Liquid goes in at the middle and an even mist must leave at the edge: that is this part's job, on a crop-spraying drone. It spins at 6,500 to 14,000 rpm and handles 0.45 l/min at the top speed.

Heights count from the rim of a fixed shield above it, z up. The shield is 84 mm across. Its underside is at z = -1.8 at the rim, and its middle, 41 mm across, hangs to z = -9. The motor's spinning face is at z = -12. It has three M2 threads 8 mm from the axis, each in a round recess 4.4 mm across and 1.3 mm deep. Liquid falls on the axis from a fixed 3 mm tube that ends at z = -16.

The motor gives 0.03 N m, so keep the part light and in balance. Nothing may stick out below that could catch stems. It is wetted by pesticides all day and rinsed at night. 1,200 a year.

At 14,000 rpm balance and repeatability matter most, so I mould the cone in PA6-GF30, as one symmetrical piece with walls of about 2 mm.

It is an open dish, 80 mm across, with its rim at z = -3, which leaves at least 1.2 mm under the shield. The rim moves at π x 0.08 x 233 = 59 m/s at top speed. The hoop stress from that is about 5 MPa (density times speed squared), which is low for this nylon.

The floor is at z = -19, 3 mm below the feed tube. Three posts, 7 mm high, carry the dish from the motor's face. Liquid runs out through the 7 mm gaps between them. A short spigot on each post fits the motor's recess and centres the cone.

On the slope 24 low ribs, 1.2 mm wide, drag the film round and divide it evenly before it reaches the rim. The screw heads sit in 2 mm deep recesses, flush with the underside.

The part in CadQuery (millimetres):

```python
"""Atomizer cone. Liquid falls on its floor, runs out between the posts, climbs between the ribs and leaves the rim as mist."""

import math
import cadquery as cq

BOND = 0.1  # play of each post's spigot in the motor's recess
CLEAR = {2: 2.4, 3: 3.4, 4: 4.5, 5: 5.5}
BULKHEAD = (8, 11)
SPRAY_WALL = 2
CONE_D, CONE_TOP, CONE_LIP, CONE_FOOT, CONE_Z = 80, -3, 1.2, 34, -21
POST_R, POST_D, POST_SPIGOT, POST_SINK, CONE_RIBS = 8, 6.6, (4.4, 1), 4.2, 24  # the cone hangs on three posts
SPRAY_MOTOR = (28, 20, 6)  # diameter, length, hollow shaft


def on_circle(radius, angles):
    return [(radius * math.cos(math.radians(a)), radius * math.sin(math.radians(a))) for a in angles]


def turned(points):
    """A solid of revolution about z from its (radius, height) corners."""
    return cq.Workplane("XZ").polyline(points).close().revolve(360, (0, 0, 0), (0, 1, 0))


BELL_END = BULKHEAD[0] - SPRAY_MOTOR[1]
CONE_POSTS, CONE_FLOOR = on_circle(POST_R, (0, 120, 240)), CONE_Z + SPRAY_WALL

rim, foot, (spigot, rise) = CONE_D / 2, CONE_FOOT / 2, POST_SPIGOT
inside = lambda r, up: (r, CONE_FLOOR + (CONE_TOP - CONE_FLOOR) * (r - foot + 0.6) / (rim - 1.7 - foot + 0.6) + up)

cone = (
    turned([(0, CONE_Z), (foot, CONE_Z), (rim, CONE_TOP - CONE_LIP), (rim, CONE_TOP), (rim - 1.7, CONE_TOP), (foot - 0.6, CONE_FLOOR), (0, CONE_FLOOR)])
    .faces("<Z").edges("%CIRCLE").fillet(4)
    .edges("%CIRCLE").edges(cq.selectors.NearestToPointSelector((0, 0, CONE_FLOOR))).fillet(2)
)

blade = (
    cq.Workplane("XZ")
    .polyline([inside(22, -0.6), inside(37, -0.6), inside(36.9, 1.3), inside(22.1, 1.3)])
    .close()
    .extrude(0.6, both=True)
)
for i in range(CONE_RIBS):
    cone = cone.union(blade.rotate((0, 0, 0), (0, 0, 1), i * 360 / CONE_RIBS))

post = turned([(0, CONE_FLOOR), (POST_D / 2 + 0.1, CONE_FLOOR), (POST_D / 2, BELL_END), ((spigot - BOND) / 2, BELL_END), ((spigot - BOND) / 2, BELL_END + rise), (0, BELL_END + rise)])
for x, y in CONE_POSTS:
    cone = cone.union(post.translate((x, y, 0)))

holes = cq.Workplane("XY", origin=(0, 0, CONE_Z)).pushPoints(CONE_POSTS)
cone = cone.cut(holes.circle(POST_SINK / 2).extrude(SPRAY_WALL))
cone = cone.cut(holes.circle(CLEAR[2] / 2).extrude(BELL_END + rise - CONE_Z))

result = cone
```
